Front half of a toy robot's white left upper arm, with its shoulder armour. Axes: x along the shoulder axis from the body's middle, z up the hanging arm, seam at y = 0.
- Body: shoulder face at x = 54.3; the arm swings 90 degrees past it.
- Arm hub: 12 mm round to x = 61.2, with a cross bar 9 mm thick from x = 54.6 to 58.1. The bar is 26 mm high, and 29 mm from x = 56.1 on. It turns the arm and takes a 90 N outward pull.
- Rear half: tubes at (66.9, 3) and (70, 24) with 5.45 mm sockets, floors 6 and 3 mm in front of the seam. Thread-forming screws 2.6 x 8 come from behind through these floors, which are 1.2 mm thick. Each half has two tabs that reach 2.5 mm past the seam behind the other's wall and keep the edges flush; the rear half's are at (62, -23.5) and (85, 3).
- Forearm: 16.4 mm collar round x = 84, top at z = -14; a 5.2 mm post crosses at z = -23.
- Lamp: 3 mm LED at x = 84 facing down, flange at z = -33, leads through the arm.
- 850 mm drops; 100,000 a year.

Splitting the arm at the seam lets hub, lamp and leads be laid in before it closes, and lets this half leave a plain mould. It is white ABS with walls of about 1.2 mm.

The hub's bar sits in a slot of the inner wall, and its taller ends hook behind that wall. This half takes 45 N of the pull on about 12 mm², or 4 MPa. A box of 0.9 mm ribs behind the wall carries the hub's end, so the bar cannot rock.

Two 5.2 mm bosses enter the rear half's sockets, which set the halves to each other and take the screws. Below the elbow, a round stub 16 mm across runs down to z = -35. A 5.5 mm opening lets the forearm's post through, which holds the forearm on. A rib and the stub's end wall trap the lamp's flange.

The raised hood and the round dimple on the armour are styling.

The part in CadQuery (millimetres):

```python
"""Left upper arm front."""

import math
from itertools import accumulate
import cadquery as cq

WALL, THIN = 1.2, 1.1  # of the shell; of the dimple's floor
DRAFT, DRAFT_MIN = 2, 0.6  # of the skins at their seams; of ribs, bosses and pockets
CORNER_R, ROOT_R = WALL / 2, WALL / 4  # inside corners between walls, and at the roots of ribs
SHARP = 30


def oblong(x0, x1, z0, z1):
    return [(x0, z0), (x1, z0), (x1, z1), (x0, z1)]


SCREW_D = 2.6
PILOT_D, PILOT_L, BOSS_D = 2.2, 20, 2 * SCREW_D
SHOULDER_X = 54
TAB_T, TAB_W, TAB_L, TAB_PLAY = 0.9, 2, 2.5, 0.1
ARMOUR = [((54.7, -21), (54.7, 21.3), 21), ((56.3, -22), (57.5, 25.8), 23.3), ((59.5, -23), (63.5, 31.6), 25.3), ((62.5, -23), (71, 34), 26.2), ((65, -22), (79, 32), 26.2), ((67, -20), (83.3, 27.8), 25.5)]
ARMOUR_IN = [((56, -20.5), (56, 21), 20.6), ((59.4, -21.8), (63.6, 30.2), 24), ((62.6, -21.8), (72.6, 32.7), 25), ((65.7, -19.3), (81.8, 27.3), 24.4)]
ARMOUR_DEPTH = 0.94  # it is fuller behind than in front
HOOD, HOOD_HIGH = [(58, -9), (64, -12), (67.5, -9.5), (75, -9.5), (92, 40), [(67, 40), (62.5, 22), (58.5, 5)]], 1.1
DIMPLE = (62.5, -5.5, 7, 3.6, -25.8)  # x, z, outside, inside, y of its face
UPPER_ARM = [((64, -12), (70, 11.5), 11.5), ((69, -11.7), (78.5, 7.8), 10.5), ((72.5, -12.2), (87, -1), 9.7), ((74.5, -13.6), (93.3, -13.6), 9.5)]
UPPER_ARM_IN = [*UPPER_ARM[:-1], ((74.5, -13.6), (92.7, -13.6), 9.3)]
ARM_COLLAR = [((62.5, -16.4), (71.5, 15.2), 15.6), ((69.8, -15.3), (78.7, 11.7), 13.8)]
FOREARM_X, STUB_R, STUB_END, ELBOW_SCREW_Z, LED_SEAT = 84, 8, -35, -23, 3.1
ARM_SCREWS = [(66.9, 3, -6), (70, 24, -3)]  # x, z, y of the boss's tip
ARM_TABS = [(59, -23.5), (90.5, -5.5)]
JOURNAL_D = 12
HUB_X = dict(back=58.1, seat=59.8, end=61.2)
WING_Z = 13
WING_T = 9
WING_RIB_Z = 11.5


def slope(degrees):
    return math.tan(math.radians(degrees))


def outline(runs, y, grow=0.0):
    """A closed wire at y through corners (x, z) and curves [(x, z), ...], moved outward by grow."""
    runs = [run if isinstance(run, list) else [run] for run in runs]
    flat = [cq.Vector(*p) for run in runs for p in run]
    turn = math.copysign(1, sum(a.cross(b).z for a, b in zip(flat, flat[1:] + flat[:1])))
    moved = []
    for before, p, after in zip(flat[-1:] + flat, flat, flat[1:] + flat[:1]):
        a, b = (way.normalized().cross(cq.Vector(0, 0, turn)) for way in (p - before, after - p))
        q = p + (a + b) * (grow / max(1 + a.dot(b), 0.2))
        moved.append(cq.Vector(q.x, y, q.y))
    edges, k = [], 0
    for run in runs:
        points, k = moved[k:k + len(run)], k + len(run)
        if len(points) > 1:
            edges.append(cq.Edge.makeSpline(points, parameters=[0, *accumulate(math.dist(a, b) for a, b in zip(run, run[1:]))]))
        edges.append(cq.Edge.makeLine(points[-1], moved[k % len(moved)]))
    return cq.Wire.assembleEdges(edges)


def prism(runs, y0, y1, draft=1.0, grow=0.0, true_at=None):
    """An outline in x and z drawn from y0 to y1, narrowing by draft on the way; it has its size (plus grow) at y0, or at true_at."""
    lead = abs(true_at - y0) if true_at is not None else 0
    ends = [(y0, grow + lead * slope(draft)), (y1, grow + (lead - abs(y1 - y0)) * slope(draft))]
    return cq.Solid.makeLoft([outline(runs, y, more) for y, more in ends], True)


def block(x0, x1, y0, y1, z0, z1):
    return cq.Solid.makeBox(abs(x1 - x0), abs(y1 - y0), abs(z1 - z0), cq.Vector(min(x0, x1), min(y0, y1), min(z0, z1)))


def post(start, end, d, draft=1.0):
    """A round post, d across at start, that narrows by draft toward end (and widens, if draft is negative)."""
    way = cq.Vector(*end) - cq.Vector(*start)
    plane = cq.Plane(origin=start, xDir=(0, 0.6, 0.8) if way.x else (-1, 0, 0), normal=way.toTuple())
    if draft:
        solid = cq.Solid.makeCone(d / 2, d / 2 - way.Length * slope(draft), way.Length)
    else:
        solid = cq.Solid.makeCylinder(d / 2, way.Length)
    return solid.moved(plane.location)


def half_loft(sections, out=0.0):
    """The front half of a round body, through half ellipses ((x, z), (x, z), depth); its flat ends lean in for draft."""
    curves, last = [], len(sections) - 1
    for k, (low, high, depth) in enumerate(sections):
        a, b = cq.Vector(low[0], 0, low[1]), cq.Vector(high[0], 0, high[1])
        up = (b - a).normalized()
        inward = cq.Vector(up.z, 0, -up.x) * ((k == 0) - (k == last))
        middle, reach = (a + b) * 0.5 - inward * out, up * ((b - a).Length / 2 + out)
        apex = (cq.Vector(0, -1, 0) + inward * slope(DRAFT)) * (depth + out)
        step = math.pi / 8
        points = [middle - reach * math.cos(i * step) + apex * math.sin(i * step) for i in range(9)]
        curves.append(cq.Edge.makeSpline(points, tangents=[apex * step, apex * -step], parameters=list(range(9)), scale=False))
    body = cq.Solid.makeLoft([cq.Wire.assembleEdges([c]) for c in curves])
    skin = next(face for face in body.Faces() if face.geomType() != "PLANE")
    rails, ends = [], []
    for e in skin.Edges():
        if abs(e.positionAt(0.5).y) < 1e-3:
            rails.append(e)
        else:
            ends.append((e, cq.Edge.makeLine(e.positionAt(0), e.positionAt(1))))
    loops = [list(pair) for pair in ends] + [[*rails, *(line for _, line in ends)]]
    flats = [cq.Face.makeFromWires(cq.Wire.assembleEdges(loop)) for loop in loops]
    return cq.Workplane(obj=cq.Solid.makeSolid(cq.Shell.makeShell([skin, *flats])).fix())


def half_turned(profile):
    """The front half of a round body whose axis lies along z in the seam, from an outline of (z, radius)."""
    return (
        cq.Workplane("XZ", origin=(FOREARM_X, 0, 0))
        .polyline([(-r, z) for z, r in profile])
        .close()
        .revolve(180, (0, 0), (0, 1), clean=False)
    )


def sharp_edges(body, hollow, among=lambda middle: True):
    """The inside corners of a body if hollow, else its outside edges; among picks them by their middles."""
    shape = body.val()
    found = []
    for edge in shape.Edges():
        p = edge.positionAt(0.5)
        if not among(p):
            continue
        faces = edge.ancestors(shape, "Face").Faces()
        if len(faces) == 2:
            a, b = (face.normalAt(p) for face in faces)
            # A step out of one face and into the other stays in the material only at an inside corner
            if math.degrees(a.getAngle(b)) > SHARP and shape.isInside(p + (a - b) * 0.01) == hollow:
                found.append(edge)
    return found


def eased(room, radius=CORNER_R):
    """A room or a pocket with its edges rounded, but for those in the seam."""
    free = lambda edge: max(abs(edge.positionAt(t).y) for t in (0.3, 0.5)) > 0.01
    return room.newObject([edge for edge in sharp_edges(room, False) if free(edge)]).fillet(radius)


def roots(part, features):
    """The inside corners along which these bosses grow from a piece."""
    flanks = [max(feature.faces().vals(), key=lambda face: face.Area()) for feature in features]

    def on_flank(p):
        point = cq.Vertex.makeVertex(p.x, p.y, p.z)
        return any(face.distance(point) < 0.01 < face.outerWire().distance(point) for face in flanks)

    return sharp_edges(part, True, on_flank)


def screw_boss(x, z, tip, root):
    """A boss along y from its tip to the wall toward root, cored down to that wall."""
    pilot = post((x, tip, z), (x, tip + math.copysign(PILOT_L, root - tip), z), PILOT_D, DRAFT_MIN)
    return cq.Workplane(obj=post((x, tip, z), (x, root, z), BOSS_D, -DRAFT_MIN)).cut(pilot)


def seam_tabs(room, places):
    """Tabs on the wall of this room, next to the places; the ends that stand past the seam have a lead-in."""
    tabs = []
    wall = room.val()
    gap = lambda x, z: wall.distance(cq.Vertex.makeVertex(x, 0, z))
    for x, z in places:
        # The way to the wall is the one along which the gap closes fastest
        h = 0.01
        inward = cq.Vector(gap(x - h, z) - gap(x + h, z), 0, gap(x, z - h) - gap(x, z + h)).normalized()
        near = cq.Vector(x, 0, z) + inward * gap(x, z)
        across = inward.cross(cq.Vector(0, 1, 0))

        def section(depth, off):
            more = depth * slope(DRAFT_MIN)
            corners = oblong(off, TAB_W + more, -TAB_T / 2 - more, TAB_T / 2 + more)
            return cq.Wire.makePolygon([cq.Vector(near.x, -depth, near.z) + inward * u + across * v for u, v in corners], close=True)

        past = [section(-TAB_L, TAB_W - 1), section(1 - TAB_L, 2 * TAB_PLAY), section(0, TAB_PLAY)]
        tab = cq.Workplane(obj=cq.Solid.makeLoft(past, True))
        tabs.append(tab.union(cq.Solid.makeLoft([section(0, -WALL), section(50, -WALL)], True)))
    return tabs


def hollowed(outside, room, kept):
    """A half shell: its outside less its room, in which the bosses and ribs are kept; these may stand past the seam."""
    past = lambda more: block(40 - more, 120 + more, 0, 40 + more, -100 - more, 280 + more)
    cavity = room.union(past(1))
    for feature in kept:
        cavity = cavity.cut(feature)
    return outside.union(past(0)).cut(cavity)


def half_space_of(section):
    """All that lies inboard of the armour's outer face, less a little."""
    (x0, z0), (x1, z1), _ = section
    return prism([(40, -40), (x0 + (x1 - x0) * (-40 - z0) / (z1 - z0), -40), (x0 + (x1 - x0) * (50 - z0) / (z1 - z0), 50), (40, 50)], 1, -40, DRAFT, -0.6)


def upper_arm_front():
    """The front half of the left upper arm with its shoulder armour."""
    dimple_x, dimple_z, dimple_d, dimple_in, dimple_y = DIMPLE
    armour, armour_in = ([(low, high, depth * ARMOUR_DEPTH) for low, high, depth in sections] for sections in (ARMOUR, ARMOUR_IN))
    stub = [(UPPER_ARM[-1][0][1] + 2, 0), (UPPER_ARM[-1][0][1] + 2, STUB_R - 1), (UPPER_ARM[-1][0][1] + 0.5, STUB_R), (STUB_END + 1, STUB_R - 0.2), (STUB_END + 0.4, STUB_R - 1), (STUB_END, 0)]
    inside = STUB_R - WALL - 0.2
    seat = [(3.9, inside), (3.7, 1.6), (2.7, 1.6), (2.55, inside), (1.5, inside), (1.35, LED_SEAT / 2), (-1, LED_SEAT / 2), (-1, 0)]
    bore = [(-10, 0), (-11, STUB_R - 3), (-14, STUB_R - WALL), *((STUB_END + z, r) for z, r in seat)]

    hood = half_loft(armour, HOOD_HIGH).intersect(prism(HOOD, 1, -35, 1, true_at=-20)).intersect(half_space_of(ARMOUR[-1]))
    outside = (
        half_loft(armour)
        .union(hood)
        .union(post((dimple_x, -20, dimple_z), (dimple_x, dimple_y, dimple_z), dimple_d + 0.6, 3))
        .cut(post((dimple_x, dimple_y + 1, dimple_z), (dimple_x, -35, dimple_z), dimple_in, -10))
        .union(half_loft(ARM_COLLAR))
        .union(half_loft(UPPER_ARM))
        .union(half_turned(stub))
    )

    inboard = block(SHOULDER_X, HUB_X["seat"], 0, -35, -WING_RIB_Z, WING_RIB_Z)  # the hood is hollow only beyond the rib that carries the hub's end
    hood_in = half_loft(armour_in, HOOD_HIGH).intersect(prism(HOOD, 1, -35, 1, -WALL, true_at=-20)).intersect(half_space_of(ARMOUR_IN[-1]))
    room = (
        half_loft(armour_in)
        .union(eased(hood_in).cut(inboard))
        .union(eased(half_loft(ARM_COLLAR, -WALL)))
        .union(half_loft(UPPER_ARM_IN, -WALL))
        .union(eased(half_turned(bore), ROOT_R))
        .union(post((dimple_x, -15, dimple_z), (dimple_x, dimple_y + 1 + THIN, dimple_z), dimple_d - 1.6, 3))
    )

    box = lambda less, draft: prism(oblong(SHOULDER_X + less, HUB_X["seat"] + 0.9 - less, less - WING_RIB_Z - 0.45, WING_RIB_Z + 0.45 - less), -0.05, -30, draft)
    within = box(0.9, DRAFT_MIN)
    within = within.fillet(CORNER_R, sorted(within.Edges(), key=lambda edge: edge.Length())[-4:])
    posts = [screw_boss(x, z, meet, -35) for x, z, meet in ARM_SCREWS]
    kept = [cq.Workplane(obj=box(0, -DRAFT_MIN)).cut(within), *seam_tabs(room, ARM_TABS), *posts]
    half = hollowed(outside, room, kept)

    # The corners at both ends of the armour and at the elbow, and the roots of the posts
    corners = sharp_edges(half, True, lambda p: p.y < -WALL)
    places = (ARMOUR_IN[0][0], ARMOUR_IN[-1][0], (FOREARM_X + STUB_R - 0.5, UPPER_ARM_IN[-1][1][1] + WALL))
    points = [cq.Vertex.makeVertex(x, 0, z) for x, z in places]
    half = half.newObject([min(corners, key=lambda edge: edge.distance(point)) for point in points]).fillet(CORNER_R)
    half = half.newObject(roots(half, posts)).fillet(ROOT_R)

    # The room in the wall and ribs for the hub's cross bar
    wing_slot = prism(oblong(SHOULDER_X - 1, HUB_X["back"] + 0.05, -WING_Z - 0.05, WING_Z + 0.05), 0, -(WING_T / 2 + 0.05), DRAFT)
    return (
        half.cut(post((SHOULDER_X - 1, 0, 0), (HUB_X["end"] + 0.3, 0, 0), JOURNAL_D + 0.1, 0))
        .cut(wing_slot)
        .cut(post((FOREARM_X, 0, ELBOW_SCREW_Z), (FOREARM_X, -12, ELBOW_SCREW_Z), BOSS_D + 0.3, -1))  # for the forearm's boss
    )


result = upper_arm_front()
```
